In the wrist of a lifting arm, a steel hub has to be tied to two steel cheeks so that the whole wrist turns with it.

Datum is the hub's axis, which lies level.

- Hub: 80 mm outside, 88 mm long.
- Cheeks: inner faces 62 mm to the left and right of the axis.
- Wrist floor: a 6 mm plate between the cheeks, its underside 48 mm below the axis. It ends against the front of this part, 1.6 mm behind the hub's front end.
- Above, the arm's ears swing through between the cheeks and come down to 48 mm over the axis.
- Loads from the hub: 3.5 kNm about its axis and 7.5 kN across it.
- Once everything is joined, the hub is bored in line with the wrist's front hub, and the cheeks are bored for the pins of the arm and its tilt cylinder.
- Number needed: 40 a year. It works outdoors.

A full ring round the hub is the obvious shape, but above the hub there are only 8 mm to the swinging ears, clearance included. A strip that thin would add little and risk a collision. So the plate is a saddle, cut off level 20 mm above the axis, and the hub's own top is the highest point.

The 80.4 mm cut-out still holds the hub round 240°, a seam of 168 mm. The torque of 3.5 kNm at 40 mm radius is 88 kN, or 520 N per mm of seam. The hub ends 1.6 mm in front of the plate, too short for a full fillet there, so I count on the rear face alone: with a 5 mm throat that is about 104 N/mm² on average. But the seam is open above, so its centroid lies 16.5 mm under the axis and its two ends, 50 mm from there, bear the most: 3.5 kNm × 50.4 mm / (168 mm × (40² - 16.5²) mm² × 5 mm) = 158 N/mm². The 7.5 kN across the hub add about 15, which makes 173 N/mm². A fillet weld in S355 may bear some 240, so the seam holds.

I choose 15 mm S355. The plate fills the 124 mm between the cheeks, so it can be welded to both, and it reaches down to the floor's underside, so it covers the floor's end. Under the hub 8 mm remain, at each side 22 mm. It is a flat laser-cut piece, and the 0.2 mm of play round the hub lets the fixture set the hub's position before welding.

CAD program (build123d, mm):

```python
"""Rear bulkhead, seen from the front: y is up, z = 0 is its rear face, and the hub's axis passes through x = 0, y = 462."""

import math
from build123d import *

END_T = 15
SWIVEL_Z = 462
REAR_HUB = (80, 88)
CHEEK_X = 62  # inside of the cheeks
WRIST_LOW = 412
UP = (Align.CENTER, Align.CENTER, Align.MIN)
CUT = Mode.SUBTRACT


def belt(*corners):
    """The face inside a line drawn anticlockwise round corners (x, y, radius); a negative radius is a hollow."""
    corners = [(Vector(*c[:2]), c[2] if len(c) > 2 else 0) for c in corners]
    runs = []
    for (a, ra), (b, rb) in zip(corners, corners[1:] + corners[:1]):
        out = (b - a).normalized().rotate(Axis.Z, -90 + math.degrees(math.asin((ra - rb) / (b - a).length)))
        runs.append((a + out * ra, b + out * rb))
    edges = []
    for (p, q), (onward, _), (_, r) in zip(runs, runs[1:] + runs[:1], corners[1:] + corners[:1]):
        edges += [Edge.make_line(p, q)] + ([Edge.make_tangent_arc(q, q - p, onward)] if r else [])
    return Face(Wire(edges))


def rod(d, start, end, mode=Mode.ADD):
    """A round bar, or with CUT a hole, between two points."""
    start, end = Vector(start), Vector(end)
    with Locations(Plane(start, z_dir=end - start)):
        Cylinder(d / 2, (end - start).length, align=UP, mode=mode)


def plate(outline, thickness):
    extrude(outline, amount=thickness, dir=(0, 0, 1))


def holes(d, places):
    for x, y in places:
        rod(d, (x, y, -1), (x, y, 30), CUT)


x, low, r = CHEEK_X, WRIST_LOW + 2, REAR_HUB[0] / 2 + 0.2
with BuildPart() as wall:  # a saddle under the hub, open above for the arm's ears
    plate(belt((-x, low), (x, low), (x, SWIVEL_Z + 20), (-x, SWIVEL_Z + 20)), END_T)
    holes(2 * r, [(0, SWIVEL_Z)])

result = wall.part
```
